- Joins a side beam of a spraying drone to its frame. The beam reaches backward and carries the battery, a rear leg and part of the tank.
- Datum: middle of the joint; x outboard, y forward, z up.
- Frame: two horizontal 3 mm plates with facing surfaces at z = ±27 mm. Each has two 4.5 mm holes at x = 0, y = ±5.
- Beam: upright 3 mm sheet whose outboard face lies at x = -8. It has four 4.5 mm holes at y = ±12, z = ±11.
- The plates give footing from x = -8 to +12 and y = -22 to +25.
- Worst landing, on one rear foot: 490 N upward, 306 mm behind the joint, or 150 N m about x.
- Outdoors, in pesticide mist, hosed down daily.
- 8,000 a year.

The joint has to turn the beam's moment into forces that thin plates carry well. A solid block that fills the 54 mm gap does this: 150 N m becomes 150,000 / 54 = 2.8 kN along each plate, shared by two screws.

The block is 6061-T6 flat bar, 16 x 36 mm, sawn to 54 mm, so its only machining is drilling and tapping; it is then anodised against the spray. All eight holes are M4 with 9 mm of thread, so no nuts are needed inside the frame. On the beam's side the four screws lie 16.3 mm from the middle, and the moment puts 150,000 / (4 x 16.3) = 2.3 kN on each; a drop test must confirm them.

The 16 mm thickness lets the side holes, 11.8 mm deep with their drill run-out, end inside the metal. The end holes stop 2.2 mm above or below the side ones. The pattern is symmetrical, so one block serves left and right.

The model, in CadQuery:

```python
"""Beam block."""

import math
import cadquery as cq

PITCH = {2: 0.4, 2.5: 0.45, 3: 0.5, 4: 0.7, 6: 1}
PLATE_T, BELLY_Z, DECK_Z = 3, 240, 297  # undersides
FRAME_GAP = DECK_Z - BELLY_Z - PLATE_T
BLOCK_W = 16
BLOCK_L = 36
BLOCK_PITCH = (5, 12)
BLOCK_RISE = 11


def holes(body, spots, d, z0, z1, at="XY"):
    mouth = cq.Workplane(at).workplane(offset=z0)
    return body.copyWorkplane(mouth).pushPoints(spots).circle(d / 2).cutBlind(z1 - z0)


def tapped(body, spots, d, mouth, end, at="XY"):
    """Blind threads, drilled four pitches deeper."""
    body = holes(body, spots, d, mouth, end, at)
    return holes(body, spots, d - PITCH[d], mouth, end + math.copysign(4 * PITCH[d], end - mouth), at)


ALONG_X = "YZ"  # sketch (y, z), offset x
BLOCK_SCREWS = [(0, -BLOCK_PITCH[0]), (0, BLOCK_PITCH[0])]
BEAM_SCREWS = [(y, z) for y in (-BLOCK_PITCH[1], BLOCK_PITCH[1]) for z in (-BLOCK_RISE, BLOCK_RISE)]

block = cq.Workplane("XY").box(BLOCK_W, BLOCK_L, FRAME_GAP)
for end in (1, -1):
    block = tapped(block, BLOCK_SCREWS, 4, end * FRAME_GAP / 2, end * (FRAME_GAP / 2 - 9))
block = tapped(block, BEAM_SCREWS, 4, -BLOCK_W / 2, 9 - BLOCK_W / 2, ALONG_X)

result = block
```
